- Closes the gear case of a wheel drive in a pool robot, carries the motor and the shaft's rear bearing, and stands on the hull. 90,000 a year, three per robot.
- Datum: the shaft's axis and the case's open face. x across the shaft, y up.
- Case: rim 37.4 mm round the shaft and 15.6 mm round the motor's axis, wall 2 mm. Pilots for 2.9 mm screws at (±33.6, 22) and (0, -39.8). Holes 3 mm wide and 3.5 mm deep at (±31.5, -24).
- Bearing 15 x 5 mm, from 3 mm inside the case to 2 mm outside. It must line up with another in the case.
- Motor: 25 mm across, axis at y 44, 7 mm boss, two M3 holes 17 mm apart.
- Hull bosses: tops at y 34.1, x ±20.5, 39 mm outside the face, with pilots for 2.9 mm screws.
- Loads: 0.25 N m at the shaft; 10 g on 0.2 kg, so 20 N. Damp air.

Gears and bearings have to stay aligned in damp air. Nylon would swell, so I take glass-filled PP, moulded. The plate is 2.5 mm thick.

As moulded, the seat would scatter by more than the bearing's fit allows, so it is bored to 15.01 mm afterwards. Two dowels, 2.75 mm across with three crush ribs each, centre themselves in the case's 3 mm holes and bring both seats into line. A lip 1.5 mm high follows the inside of the case's wall.

Two feet reach back beside the motor to the hull's bosses. Each is 12 mm wide and 3 mm thick at the root. Each screw takes half of the 20 N, and the shaft's 0.25 N m adds 6.1 N on one and takes as much off the other, as the screws are 41 mm apart. With the larger load, 16.1 N, at 36.5 mm from the plate, the flat foot alone would see 588 N mm, or 33 MPa. A gusset that rises 13.5 mm above the foot at the plate takes most of that, and a 1.2 mm round eases the corner. The gusset stands just clear of the motor.

The model, in CadQuery:

```python
"""Motor bracket. It closes the gear case, carries the motor and the rear bearing, and stands on two feet. z runs along the shaft into the case, whose open face is at z = -21."""

from math import radians, tan
import cadquery as cq

BOSS_D = 6.5
MODULE = 1
PINION_TEETH = 22
GEAR_TEETH = 66
CENTRES = MODULE * (PINION_TEETH + GEAR_TEETH) / 2
CASE_WALL = 2
CASE_BACK = -21
MOTOR_FACE = -23.5
CASE_R, CASE_TOP_R = 37.4, 15.6
CASE_EARS = [(-33.6, 22), (33.6, 22), (0, -39.8)]
CASE_DOWELS, DOWEL_D, DOWEL_H = [(-31.5, -24), (31.5, -24)], 3, 3  # they keep the two bearings' seats in line, each centred by three crush ribs
BEARING, BEARING_SEAT, END_PLAY = (6, 15, 5), 15.01, 0.3  # 696, in seats bored to H7
BEARINGS_AT = (-23, -6)
MOTOR_HOLES = 17
FOOT_X, FOOT_Y, FOOT_T, FOOT_AT = 20.5, 35.2, 3, -60


def slope(angle):
    return tan(radians(angle))


def turned(points):
    """A body of revolution about z from (radius, z)."""
    return cq.Workplane("XZ").polyline(points).close().revolve(360, (0, 0, 0), (0, 1, 0))


def case_outline(z, inset=0.0):
    lean = (CASE_R - CASE_TOP_R) / CENTRES
    touch = lambda r, y, side: (side * (r - inset) * (1 - lean**2) ** 0.5, y + (r - inset) * lean)
    return (
        cq.Workplane("XY", origin=(0, 0, z))
        .moveTo(*touch(CASE_R, 0, -1))
        .threePointArc((0, inset - CASE_R), touch(CASE_R, 0, 1))
        .lineTo(*touch(CASE_TOP_R, CENTRES, 1))
        .threePointArc((0, CENTRES + CASE_TOP_R - inset), touch(CASE_TOP_R, CENTRES, -1))
        .close()
    )


def dowel(d, long):
    return turned([(0, 0), (0.4 * d, 0), (d / 2, 0.1 * d), (d / 2, long - 0.1 * d), (0.4 * d, long), (0, long)])


stock = 0.0

seat, mouth, outer, tail = BEARINGS_AT[0] - END_PLAY, BEARINGS_AT[0] + BEARING[2] + 0.3, BEARING_SEAT / 2, FOOT_AT - 5
thickness = CASE_BACK - MOTOR_FACE
motor_face = cq.Workplane("XY", origin=(0, 0, MOTOR_FACE))

bracket = (
    case_outline(MOTOR_FACE).extrude(thickness)
    .union(motor_face.pushPoints(CASE_EARS + CASE_DOWELS).circle(BOSS_D / 2 + 0.3).extrude(thickness))
    .union(motor_face.center(0, FOOT_Y + 6).rect(2 * FOOT_X + 12, 20).extrude(thickness).edges("|Z").fillet(3))
)

# the pilot lip
lip = case_outline(CASE_BACK, CASE_WALL + 0.15).extrude(1.5).cut(case_outline(CASE_BACK, CASE_WALL + 1.35).extrude(1.5))
bracket = bracket.union(lip)

crush = cq.Workplane("XY").polarArray(DOWEL_D / 2 - 0.26, 0, 360, 3).circle(0.3).extrude(DOWEL_H)
pin = dowel(DOWEL_D - 0.25, DOWEL_H + 1).union(crush)
for x, y in CASE_DOWELS:
    bracket = bracket.union(pin.translate((x, y, CASE_BACK - 1)))

bracket = bracket.union(
    turned([(0, seat - 2.1), (9.4, seat - 2.1), (9.5, seat + 2.1), (9.4, mouth), (0, mouth)])
).cut(
    turned([(0, seat - 0.6), (6, seat - 0.6), (6, seat), (outer - stock, seat), (outer - stock, mouth - 0.5 - stock), (outer + 0.5, mouth), (0, mouth)])
)

foot_mid, foot_w = (13.4 + FOOT_X + 5) / 2, FOOT_X + 5 - 13.4
narrowing = 2 * (MOTOR_FACE - tail) * slope(0.6)
for side in (1, -1):
    foot = (
        cq.Workplane("XY", origin=(side * foot_mid, FOOT_Y, MOTOR_FACE))
        .rect(foot_w, FOOT_T)
        .workplane(offset=tail - MOTOR_FACE)
        .rect(foot_w - narrowing, FOOT_T - narrowing)
        .loft()
    )
    root = cq.selectors.BoxSelector(
        (side * (foot_mid - 1), FOOT_Y - FOOT_T, MOTOR_FACE - 0.01),
        (side * (foot_mid + 1), FOOT_Y + FOOT_T, MOTOR_FACE + 0.01),
    )
    bracket = bracket.union(foot).edges(root).fillet(1.2)
    gusset = (
        cq.Workplane("XY", origin=(side * 15.2, FOOT_Y, MOTOR_FACE))
        .moveTo(0, 15 / 2)
        .rect(2 * 1.1, 15)
        .workplane(offset=tail + 1 - MOTOR_FACE)
        .moveTo(0, 2 / 2)
        .rect(2 * 0.65, 2)
        .loft(ruled=True)
    )
    bracket = bracket.union(gusset)

bracket = bracket.cut(
    cq.Workplane("XZ", origin=(0, FOOT_Y, 0))
    .pushPoints([(-FOOT_X, FOOT_AT), (FOOT_X, FOOT_AT)])
    .circle(1.7)
    .extrude(3, both=True)
)
bracket = bracket.cut(
    motor_face.pushPoints(CASE_EARS + [(-MOTOR_HOLES / 2, CENTRES), (MOTOR_HOLES / 2, CENTRES)])
    .circle(1.65)
    .extrude(thickness)
)
bracket = bracket.cut(motor_face.pushPoints([(0, CENTRES)]).circle(3.55).extrude(thickness))  # the gearmotor's 7 mm boss

result = bracket
```
